- Front plate over the display and ports of a rack power strip.
- Datum: middle button's centre, steel cover's front face; mm.
- Cover: 56 wide; windows 47 wide (y −26.5 to 76.5) and 38 wide (−95.5 to −37.5); 7 holes at (±20, −101.5). Free height −140 to 200.
- Clear pane, 41 × 43 at (0, 40), glued from behind by its rim, 44 × 46 and 1.2 thick.
- Buttons, 10 diameter, at x 0 and ±12.5. Lamp, 3, at (9, −23).
- Reset switch at (0, −23): stem 3.5, ending 0.2 behind the datum, worked with a pin.
- Jacks, 16 × 16.4, at (±10, −46.7) and (±10, −67); 13.2 × 16 at (−10, −86.5). USB, 17 × 11.5, at (10, −86.5). They end 2.8 in front of the datum.
- Circuit board face 13.2 behind, on posts welded to the cover; 2.9 tapping screws come through it at x ±20, y 72, 9 and −101.5.
- 10,000 a year.

A plate with this many openings and six bosses is one shot in an injection mould. PC-ABS V0 is tough enough for a front that gets knocked by plugs, and it is flame-retardant.

The plate is 56 × 218 mm and 2 mm thick, so it laps both windows and the two lower holes. Every opening but the reset hole leaves 0.3 mm round its part. The jacks then stand 0.8 mm proud of the plate, which leaves their mouths clear.

Six 6.4 mm bosses run back 13.2 mm to the circuit board. Its screws bite into 2.4 mm pilots and pull the plate against the cover, so no screw shows on the front. Four bosses pass through the large window and two through their own holes.

The reset hole is only 1.6 mm, to admit a pin but not a finger. A shallow recess behind it, 4.7 mm across, keeps the plate off the switch's stem.

The part in CadQuery (millimetres):

```python
"""Fascia."""

import math

import cadquery as cq

WIDTH = 56
SHEET = 1.2
PROUD, DRAFT, FIT = 2, 0.5, 0.3
BOSS_D = 6.4
PILOT = 2.4
FASCIA_H = 218
SCREEN_Y, SCREEN_W, SCREEN_H = 40, 41, 43
BUTTON_D = 10
BUTTON_PITCH = 12.5
BUTTONS = [(i * BUTTON_PITCH, 0) for i in (-1, 0, 1)]
RESET, RESET_D, LAMP, LAMP_D = (0, -23), 1.6, (9, -23), 3
PORT_X, PORT_YS = 10, (-46.7, -67, -86.5)
ETHERNET, PROBE, LINK_IN, LINK_OUT, SERIAL, USB = [(side * PORT_X, y) for y in PORT_YS for side in (-1, 1)]
RJ45_BODY = (16, 16.4)
RJ12_BODY = (13.2, 16)
USB_BEZEL = (17, 11.5)
PORT_R = 1
FASCIA_BOSSES = [(side * 20, y) for y in (72, 9, -101.5) for side in (-1, 1)]
STAND_H = 12
NETWORK_Z = -(SHEET + STAND_H)  # the circuit board's parts side
SWITCH_STEM = 3.5


def drafted(places, d, wide_z, narrow_z):
    """Extrudes circles from one level to another, narrowing by the draft."""
    height = abs(narrow_z - wide_z)
    cone = cq.Solid.makeCone(
        d / 2,
        d / 2 - height * math.tan(math.radians(DRAFT)),
        height,
        cq.Vector(0, 0, wide_z),
        cq.Vector(0, 0, 1 if narrow_z > wide_z else -1),
    )
    return cq.Workplane("XY").pushPoints(places).eachpoint(lambda loc: cone.moved(loc))


def rectangles(places, width, height, radius):
    return cq.Workplane("XY").pushPoints(places).rect(width, height).extrude(PROUD).edges("|Z").fillet(radius)


def reset_recess():
    """Keeps the fascia off the reset switch."""
    return drafted([RESET], SWITCH_STEM + 4 * FIT, 0, PROUD / 3)


ports = [([ETHERNET, PROBE, LINK_IN, LINK_OUT], RJ45_BODY), ([SERIAL], RJ12_BODY), ([USB], USB_BEZEL)]

fascia = rectangles([(0, 0)], WIDTH, FASCIA_H, 1)
fascia = fascia.cut(rectangles([(0, SCREEN_Y)], SCREEN_W + 2 * FIT, SCREEN_H + 2 * FIT, 1))
for places, d in (BUTTONS, BUTTON_D + 2 * FIT), ([RESET], RESET_D), ([LAMP], LAMP_D + 2 * FIT):
    fascia = fascia.pushPoints(places).circle(d / 2).cutThruAll()
for places, (width, height) in ports:
    fascia = fascia.cut(rectangles(places, width + 2 * FIT, height + 2 * FIT, PORT_R + FIT))

result = (
    fascia.cut(reset_recess())
    .union(drafted(FASCIA_BOSSES, BOSS_D, 0, NETWORK_Z))
    .cut(drafted(FASCIA_BOSSES, PILOT, NETWORK_Z, 0))
)
```
